This housing holds the stator of a servo motor and also carries the leg force of a motion platform, 28 kN either way and a 97 kN push in a crash. Stations run from the rear plate's face. A shield flange of 169.8 mm bears on the housing at 3 mm, with a 159.9 mm spigot reaching to 29 mm. The stator, 160 mm across, lies from 99 to 249 mm and reacts 100 N m, also when hot. The front plate's face is at 250 mm, with a 170 mm recess 5 mm deep. Four 16 mm tie rods pass 80 mm either side of both axes, each pulling up to 35 kN when warm. Leads leave one side at 52 mm through a bolted plate with M4 screws at ±34 and ±19 mm; an M8 socket leaves the opposite side, also at 52 mm. Seen from the front plate with the leads' side down, it sits 20 mm right of the middle. A 6 mm dowel enters the front plate 78 mm right of the axis and 48 mm above it; another enters shield and rear plate 60.5 mm right and 60.5 mm above. O-rings on the shield's spigot and in the recess's floor seal the ends. We need 240 a year, for dusty halls.

Aluminium carries the motor's heat away, and at 240 a year an extrusion die pays. The 176 mm square profile brings the four tie-rod hollows with it; saw, lathe and mill do the rest.

The stator bore is 159.8 mm, 0.2 under the stator, and the housing is shrunk on. The mean hoop stress is about 0.2 / 160 × 70,000 = 88 MPa. Two 6 mm pin holes through the thick corners lock the stator if heat loosens the fit. A 154 mm bore behind it forms the stop.

The rear end bears on a ring of about 2,030 mm². Four hot tie rods and the push of a crash, 237 kN together, put 117 MPa on it. 6063-T6 yields at 160 MPa or more and bears that; the softer T5, at about 110 MPa, would not. The front spigot is turned to 169.8 mm, and the shrink fit spreads it by about 0.16 mm, so it centres the front plate with some 0.04 mm of play. A dowel hole at each end sets the angle.

A 66 × 30 mm window lets the leads out to be crimped. Three faces have a shallow sunk panel; the M8 hole starts from one of them.

The part in build123d (millimetres):

```python
"""Motor housing."""

from math import cos, radians, sin, sqrt
from build123d import *

PITCH = {3: 0.5, 4: 0.7, 5: 0.8, 6: 1, 8: 1.25, 10: 1.5, 12: 1.75, 16: 2, 20: 2.5}
TAP_DRILL = {3: 2.5, 4: 3.3, 5: 4.2, 6: 5, 8: 6.8, 10: 8.5, 12: 10.2, 16: 14, 20: 17.5}
SLIP = 0.1
EDGE, LEAD = 0.5, 1  # broken edge, lead-in chamfer
SMALL_DOWEL = 6
DOWEL_HOLE = 11
SMALL_SEAT = SMALL_DOWEL - 0.02
FOOT_FORK = 60
REAR_T = 20
MOTOR_W, MOTOR_L = 176, 250
MOTOR_AT = FOOT_FORK + REAR_T
MOTOR_RIB = [(88, 55), (82, 55), (82, 61), (85, 61), (85, 66), (72, 66)]  # from a face into the corner's hollow
MOTOR_SEAM, MOTOR_SWING = 3, 216  # the gap at the rear plate; the circle round the ribs
PANEL_W, PANEL_DEPTH, PANEL_SHORT, PANEL_R = 58, 1.5, 10, 8
MOTOR_BORE = 154
STATOR_OD = 160
STACK_AT = 179
STACK = 150
SHRINK = 0.2
STATOR_PIN_L = 22
STATOR_PIN_ANGLES = (45, 225)
SHIELD_PIN_R, SHIELD_PIN_ANGLE, MOTOR_DOWEL = 85.5, 45, (78, 48)
SHIELD_D = 170
FRONT_PILOT = 5
DISH_AT = 101
DISH_T = 8
OUTLET_AT = 132
OUTLET_WINDOW, WINDOW_DEPTH = (66, 30, 14), 20  # the leads come out through it to be crimped
OUTLET_SCREWS = [(x, y) for x in (-34, 34) for y in (-19, 19)]
SMALL_SOCKET = 8
SWITCH_WAY_AT = (20, 93)
DOWN = (Align.CENTER, Align.CENTER, Align.MAX)


def polar(radius, angle):
    return radius * cos(radians(angle)), radius * sin(radians(angle))


def turn(points, angle):
    c, s = polar(1, angle)
    return [(x * c - y * s, x * s + y * c) for x, y in points]


def contour(*corners):
    """A turned outline as (radius, z), from corners (diameter, z) or (diameter, z, chamfer) in order round the section."""
    points, out = [Vector(c[0] / 2, c[1]) for c in corners], []
    for k, (corner, p) in enumerate(zip(corners, points)):
        neighbours = (points[k - 1], points[(k + 1) % len(points)])
        out += [p + (q - p).normalized() * corner[2] for q in neighbours] if len(corner) > 2 else [p]
    return [(round(p.X, 4), round(p.Y, 4)) for p in out]


def sketch(points, plane=Plane.XY, radius=0):
    with BuildSketch(plane) as outline:
        Polygon(*points, align=None)
        if radius:
            fillet(outline.vertices(), radius)
    return outline.sketch


def above(points, z):
    """Places on a face that looks up; features go down from it."""
    return Locations(*[(x, y, z) for x, y in points])


def below(points, z):
    """Places on a face that looks down; features go up from it."""
    return Locations(*[Location((x, y, z), (180, 0, 0)) for x, y in points])


def facing(points, normal):
    return Locations(*[Plane(p, z_dir=normal).location for p in points])


def drilled(d, depth):
    Cylinder(d / 2, depth, align=DOWN, mode=Mode.SUBTRACT)


def tapped(d, depth):
    """A blind thread, with three pitches of tap drill under it."""
    drilled(d, depth)
    drilled(TAP_DRILL[d], depth + 3 * PITCH[d])


SHIELD_PIN = polar(SHIELD_PIN_R, SHIELD_PIN_ANGLE)


def motor_outline():
    """The extrusion: four flat faces, and a hollow for each tie rod."""
    corner = MOTOR_RIB + [(y, x) for x, y in reversed(MOTOR_RIB)]
    return [p for k in range(4) for p in turn(corner, 90 * k)]


BRAKE_AT = DISH_AT + DISH_T
REAR_SEAT, STATOR_SEAT, MOTOR_END = BRAKE_AT + 1 - MOTOR_AT, STACK_AT - MOTOR_AT, MOTOR_L + FRONT_PILOT - SLIP
STATOR_FIT, MOTOR_SPIGOT = STATOR_OD - SHRINK, SHIELD_D - SHRINK
HOLLOW_R, STATOR_PIN_AT = sum(MOTOR_RIB[-1]) / sqrt(2), STATOR_SEAT + STACK / 2
MOTOR_SEATS = contour((MOTOR_SWING, MOTOR_SEAM), (MOTOR_SWING, MOTOR_L), (MOTOR_SPIGOT, MOTOR_L), (MOTOR_SPIGOT, MOTOR_END, EDGE), (STATOR_FIT, MOTOR_END, EDGE), (STATOR_FIT, STATOR_SEAT),
                      (MOTOR_BORE, STATOR_SEAT), (MOTOR_BORE, REAR_SEAT), (STATOR_OD, REAR_SEAT), (STATOR_OD, MOTOR_SEAM, LEAD))
PANEL_FLOOR, PANEL_END = MOTOR_W / 2 - PANEL_DEPTH, MOTOR_L - PANEL_SHORT
OUTLET_SCREW, OUTLET_SCREW_DEPTH = 4, 10
SWITCH_OUTLET = (SWITCH_WAY_AT[0], PANEL_FLOOR, OUTLET_AT - MOTOR_AT)

with BuildPart() as housing:
    extrude(sketch(motor_outline()), amount=MOTOR_END)
    revolve(sketch(MOTOR_SEATS, Plane.XZ), Axis.Z, mode=Mode.INTERSECT)
    with BuildSketch(*[Plane.YZ.rotated((0, 0, 90 * k)).offset(PANEL_FLOOR) for k in range(3)]):  # a sunk panel on each face but the window's
        with Locations((0, PANEL_END)):
            RectangleRounded(PANEL_W, MOTOR_L, PANEL_R, align=(Align.CENTER, Align.MAX))
    extrude(amount=PANEL_DEPTH, mode=Mode.SUBTRACT)
    with BuildSketch(Plane.XZ.offset(MOTOR_W / 2)):
        with Locations((0, OUTLET_AT - MOTOR_AT)):
            RectangleRounded(*OUTLET_WINDOW)
    extrude(amount=-WINDOW_DEPTH, mode=Mode.SUBTRACT)
    with facing([(x, -MOTOR_W / 2, OUTLET_AT - MOTOR_AT + y) for x, y in OUTLET_SCREWS], (0, -1, 0)):
        tapped(OUTLET_SCREW, OUTLET_SCREW_DEPTH)
    with facing([SWITCH_OUTLET], (0, 1, 0)):
        drilled(SMALL_SOCKET, WINDOW_DEPTH)
    with above([MOTOR_DOWEL], MOTOR_L):
        drilled(SMALL_SEAT, DOWEL_HOLE)
    with below([SHIELD_PIN], MOTOR_SEAM):
        drilled(SMALL_SEAT, DOWEL_HOLE)
    for angle in STATOR_PIN_ANGLES:
        with facing([(*polar(HOLLOW_R, angle), STATOR_PIN_AT)], (*polar(1, angle), 0)):
            drilled(SMALL_SEAT, STATOR_PIN_L)

result = housing.part
```
